Where the RF output leaves an earthed 1.5 mm aluminium panel, an insulator must carry the live stud, hold off 3.5 kV peak at 13.56 MHz and stop the stud from turning when its nut is tightened to 6 N·m. The panel has a 30 mm hole with four M3 threads on a 43 mm circle round it; the stud's body is 16 mm square, with its corners turned to 19.4 mm, and runs from 18 mm inside the panel's outer face to 22 mm outside it, with a strap on its inner end and a 24 mm washer on its outer end. A soft transport cap with a 53.5 mm bore grips the insulator's edge, and the screws of the lead's shield leave 58 mm of diameter free; room air, some dust, 300 a year.

Torque and surface path shape this piece. PTFE has very low RF loss and sheds dust. It is turned from rod, and the square hole is then milled.

- **Square hole:** 16.2 mm, with 3 mm corners for the cutter, along all 40 mm. The 0.2 mm of play lets the stud turn about 1°, so it bears only near the corners. At 6 N·m the PTFE there yields a little, at about 10 MPa, until 6000/(4 x 10 x 40 x 4.7) = 0.8 mm of each flat carries the torque, out of 5.1 mm at hand. PTFE creeps, so the fit needs a yearly check.
- **Grooves:** two inside and two outside, 3 mm wide and 2 mm deep. Inside, the surface path becomes 16.5 + 8 = 24.5 mm.
- **Spigot:** 29.4 mm, to centre in the 30 mm hole.
- **Flange:** 54 mm across, so the cap grips it, and 6 mm thick. Its four 6.2 mm holes take 6 mm metal spacers as long as the flange is thick. The screws clamp metal, and so stay tight when the plastic creeps. Washers 9 mm across under their heads keep the flange on, as the 5.6 mm heads alone would pass through its holes.

The model, in FreeCAD:

```python
"""Output insulator. The grooves give 24 mm of creepage inside and 29 outside; spacers in the flange take the screws' force."""

import math
import FreeCAD as App
import Part
from FreeCAD import Vector

SPACER = 6
OUTPUT_HOLE = 30
OUTPUT_PCD = 43
INSULATOR_D, INSULATOR_T, BOSS, SPIGOT, SPIGOT_D = 54, SPACER, 22, 18, OUTPUT_HOLE - 0.6
GROOVE_D, GROOVE_W, GROOVES_AT = SPIGOT_D - 4, 3, (-13.5, -7.5, 11.5, 17.5)
STUD_AF = 16
STUD_BODY = SPIGOT + BOSS
KEY_AF = STUD_AF + 0.2
KEY_R = 3
SPACER_HOLE = 6.2


def square(pitch, u=0, v=0):
    return [(u + a * pitch / 2, v + b * pitch / 2) for a in (-1, 1) for b in (-1, 1)]


OUTPUT_SCREWS = square(OUTPUT_PCD / math.sqrt(2))


def turned(steps, start=0):
    """A round piece along z; steps are diameter and the z at which it ends."""
    pieces = []
    for d, end in steps:
        pieces.append(Part.makeCylinder(d / 2, end - start, Vector(0, 0, start)))
        start = end
    return pieces[0].multiFuse(pieces[1:]).removeSplitter()


insulator = turned([(SPIGOT_D, 0), (INSULATOR_D, INSULATOR_T), (SPIGOT_D, BOSS)], -SPIGOT)

for z in GROOVES_AT:
    base = Vector(0, 0, z - GROOVE_W / 2)
    groove = Part.makeCylinder(INSULATOR_D / 2, GROOVE_W, base)
    groove = groove.cut(Part.makeCylinder(GROOVE_D / 2, GROOVE_W, base))
    insulator = insulator.cut(groove)

key = Part.makeBox(KEY_AF, KEY_AF, STUD_BODY, Vector(-KEY_AF / 2, -KEY_AF / 2, -SPIGOT))
key = key.makeFillet(KEY_R, [e for e in key.Edges if e.BoundBox.ZLength > STUD_BODY / 2])
insulator = insulator.cut(key)

for x, y in OUTPUT_SCREWS:
    insulator = insulator.cut(Part.makeCylinder(SPACER_HOLE / 2, STUD_BODY, Vector(x, y, -SPIGOT)))

result = insulator.removeSplitter()
Part.show(result)
```
